This open-topped sample bay keeps spills and light from a photometer's optics. Datum: cell holder's axis on the bench top; beam along x at z 31.

- Floor at z 11 for a 124 mm holder, lifted 8 mm to turn. Index it in its 9.6 mm notches, radius 60, on the y axis.
- Vial 13 x 100 at x -79, base z 9, on a 12.9 mm turning cup from below
- Sealed windows, 12 x 2 mm in 12 x 1.5 O-rings: outer ends at x -90 (z 31, 55) and 66.7 (z 31)
- Deck opening: (-99, 75), (-92, -51), (-11, -71), (68, -75), (68, 71); underside z 105 in front, 135 behind
- Screws from below: radius 45, at 0, 120, 240°
- Magnets under the floor reach z 8
- Drain at x -65.5
- Water, 70% ethanol; 3,000 a year

Wet, dark and full of steps, the bay suits one black injection moulding. Polypropylene withstands water and ethanol. Walls are 2.5 mm, and the well has 0.7° of draft so that it leaves the tool upward. Side cores form the window holes.

The round well is 125 mm across at its floor. Two hollow keys, 7 mm high, fit the holder's notches with 0.2 mm a side, and their tops taper to guide it down. The 8 mm lift clears them.

The vial's bore is narrowest, 13.3 mm, at z 51 and widens by 0.5° both ways, so cores from above and below can part there. The cup passes its lower end.

Each window gland is 14.4 mm wide. Round a 12 mm window that leaves 1.2 mm for the 1.5 mm ring, a squeeze of a fifth. Beam holes are 9.9 mm behind the windows and narrow inward by 0.5° a side.

The floor clears the magnets by 0.5 mm, and a 5 mm hole drains it. The rim follows the deck 0.7 mm below it.

The model, in CadQuery:

```python
"""Compartment. The brief's datum lies at (-79, -85, 49) here."""

from math import cos, radians, sin, sqrt, tan
import cadquery as cq

SKIN = 2.5
ARC_R, APEX_Y, APEX_Z = 1230, 150, 204  # the arc on which the lid runs; levels are measured from it
ARC_CENTRE = (0, APEX_Y, APEX_Z - ARC_R)
TRACK = -7
BEAM_Y, BEAM_Z = -85, 80
MOUTH = [(-178, -10, 34), (-171, -136, 22), (-90, -156, 200), (-11, -160, 10), (-11, -14, 22)]  # x, y, corner radius
WELL_X, WELL_D, WELL_Z, SHELF_Z, VIAL_SHELF_Z = -79, 127, 60, 122, 130
VIAL_X, VIAL_HOLE, VIAL_Z, WAIST_Z = -158, 13.3, 58, 100  # for 13 x 100 vials
HOLDER_D = 124
WELL_SCREWS = [(WELL_X + 45 * cos(radians(a)), BEAM_Y + 45 * sin(radians(a))) for a in (0, 120, 240)]
NICHE_X, NICHE_W, SUMP_AT = VIAL_X + 9, 14, (VIAL_X + 13.5, BEAM_Y)  # the well drains through the niche's floor
WINDOWS_X = (VIAL_X - 11, WELL_X + 66.7)
WINDOW_BOSS = 19
BEAM_HOLE = 10.4
BARCODE_Z = 104
GLAND_D, GLAND_L = 14.4, 2.2  # squeezes a 12 x 1.5 O-ring by a fifth round the window's rim
BEAM_WAY = 9.6
INDEX_H = 7
BENCH_Z = 49
PILOT = 2.4


def arc_z(y, level=0):
    return ARC_CENTRE[2] + sqrt((ARC_R + level) ** 2 - (y - APEX_Y) ** 2)


WINDOWS = [(WINDOWS_X[0], BEAM_Z, -1), (WINDOWS_X[0], BARCODE_Z, -1), (WINDOWS_X[1], BEAM_Z, 1)]  # x, z, way out
INDEXES = [
    cq.Location((WELL_X, BEAM_Y, 0), (0, 0, 1), a) * cq.Location((HOLDER_D / 2 - 1.6, 0, 0))
    for a in (90, 270)
]


def rounded(corners, grow=0):
    """A polygon of (x, y, radius) corners, grown all round."""
    wire = cq.Wire.makePolygon([cq.Vector(x, y, 0) for x, y, _ in corners], close=True)
    for x, y, r in corners:
        if r:
            corner = min(wire.Vertices(), key=lambda v: (v.Center() - cq.Vector(x, y, 0)).Length)
            wire = wire.fillet2D(r, [corner])
    return wire.offset2D(grow)[0] if grow else wire


def rect(x0, x1, y0, y1, r=0):
    return rounded([(x0, y0, r), (x1, y0, r), (x1, y1, r), (x0, y1, r)])


def patch(at, w, h, r=0):
    return rect(at[0] - w / 2, at[0] + w / 2, at[1] - h / 2, at[1] + h / 2, r)


def prism(outline, z0, z1, draft):
    """The outline, extruded from z0 to z1; it narrows toward z1."""
    solid = cq.Workplane("XY").newObject([outline]).toPending().extrude(abs(z1 - z0), taper=draft)
    if z1 < z0:
        solid = solid.mirror("XY")
    return solid.translate((0, 0, z0))


def block(x0, x1, y0, y1, z0, z1, draft):
    """A sharp-cornered block, sized at z0; it widens toward z1."""
    grow = (z1 - z0) * tan(radians(draft))
    return prism(rect(x0 - grow, x1 + grow, y0 - grow, y1 + grow), z1, z0, draft)


def pin(d, z0, z1, draft=0, at=(0, 0)):
    """A round boss or hole, d across at z0; it narrows toward z1."""
    h, start, way = abs(z1 - z0), cq.Vector(*at, z0), cq.Vector(0, 0, 1 if z1 > z0 else -1)
    if draft:
        return cq.Solid.makeCone(d / 2, d / 2 - h * tan(radians(draft)), h, start, way)
    return cq.Solid.makeCylinder(d / 2, h, start, way)


def pins(points, d, z0, z1, draft=0):
    return cq.Workplane("XY").newObject([pin(d, z0, z1, draft, at) for at in points])


def below(level):
    """All that lies under a level of the top's arc."""
    return (
        cq.Workplane("YZ")
        .moveTo(-320, arc_z(-320, level))
        .threePointArc((0, arc_z(0, level)), (320, arc_z(320, level)))
        .lineTo(320, 0)
        .lineTo(-320, 0)
        .close()
        .extrude(340, both=True)
    )


def along_beam(d, x0, x1, draft=0, z=BEAM_Z):
    return pin(d, x0, x1, draft).moved(cq.Location((0, BEAM_Y, z), (0, 1, 0), 90))


def well(depth):
    """The compartment's room, grown by a depth into its wall."""
    shelf = [(-200, -45, 5), (-200, -150, 5), (-135, -150, 5), (-135, -80, 40), (-152, -32, 8)]
    niche = patch((NICHE_X + 7, BEAM_Y), 14 + 2 * depth, NICHE_W + 2 * depth, 1.5 + depth)
    return (
        prism(rounded(MOUTH, 0.6 + depth), 195, SHELF_Z - depth, 0.7)
        .faces("<Z").edges().fillet(1.5 + depth)
        .cut(prism(rounded(shelf, 0.5 - depth), 110, VIAL_SHELF_Z - depth, 2))
        .union(pin(WELL_D + 2 * depth, 140, WELL_Z - depth, 0.7, (WELL_X, BEAM_Y)))
        .union(prism(niche, 140, WELL_Z - depth, 0.7))
    )


def side_cores():
    """Holes for the beam and the barcode reader with their windows' glands, left and right."""
    glands = [along_beam(GLAND_D, x - out * GLAND_L, x + out * (30 - GLAND_L), z=z) for x, z, out in WINDOWS]
    holes = [
        along_beam(BEAM_HOLE, -195, WELL_X - 55, 0.5),
        along_beam(BEAM_HOLE, -195, VIAL_X, 0.5, BARCODE_Z),
        along_beam(BEAM_HOLE, 14, WELL_X + 55, 0.5),
    ]
    return glands + holes


def key_cores():
    """They hollow the holder's two keys from below."""
    return [pin(4.8, WELL_Z - SKIN, WELL_Z + INDEX_H - SKIN, 3).moved(index) for index in INDEXES]


vial, (left, right), sides = (VIAL_X, BEAM_Y), WINDOWS_X, (BEAM_Y - WINDOW_BOSS / 2, BEAM_Y + WINDOW_BOSS / 2)

key = (
    prism(patch((0, 0), 8.4, BEAM_WAY - 0.4, 1.8), WELL_Z - 1, WELL_Z + INDEX_H - 2, 3)
    .faces(">Z").wires().toPending().extrude(2, taper=25)
)

part = (
    well(SKIN)
    .union(pin(VIAL_HOLE + 4.5, VIAL_Z - 2, VIAL_SHELF_Z - 1, -0.5, vial))
    .union(block(VIAL_X + 3.5, NICHE_X + 3, BEAM_Y - 7.5, BEAM_Y + 7.5, WELL_Z - SKIN, VIAL_SHELF_Z - 1, 0.5))
    .union(block(left, VIAL_X - 7.4, *sides, 70, VIAL_SHELF_Z - 1, 0.5))
    .union(block(WELL_X + 62, right, *sides, 70, SHELF_Z - 1, 0.5))
    .union(pins(WELL_SCREWS, 6.5, WELL_Z - 1, BENCH_Z, 1))
    .union(pin(7, WELL_Z - 1, WELL_Z - 4.5, 1, SUMP_AT))
    .cut(well(0))
    .intersect(below(TRACK - SKIN - 0.7))
    .cut(pin(VIAL_HOLE, WAIST_Z, 55, -0.5, vial))
    .cut(pin(VIAL_HOLE, WAIST_Z, 140, -0.5, vial))
    .cut(pin(VIAL_HOLE + 2.5, VIAL_SHELF_Z, VIAL_SHELF_Z - 2, 45, vial))
)
for index in INDEXES:
    part = part.union(cq.Workplane(obj=key.val().moved(index)))
for core in key_cores():
    part = part.cut(core)
part = part.cut(pins(WELL_SCREWS, PILOT, BENCH_Z, BENCH_Z + 8, 0.5)).cut(pin(5, WELL_Z, WELL_Z - 5, 1, SUMP_AT))
for core in side_cores():
    part = part.cut(core)

result = part
```
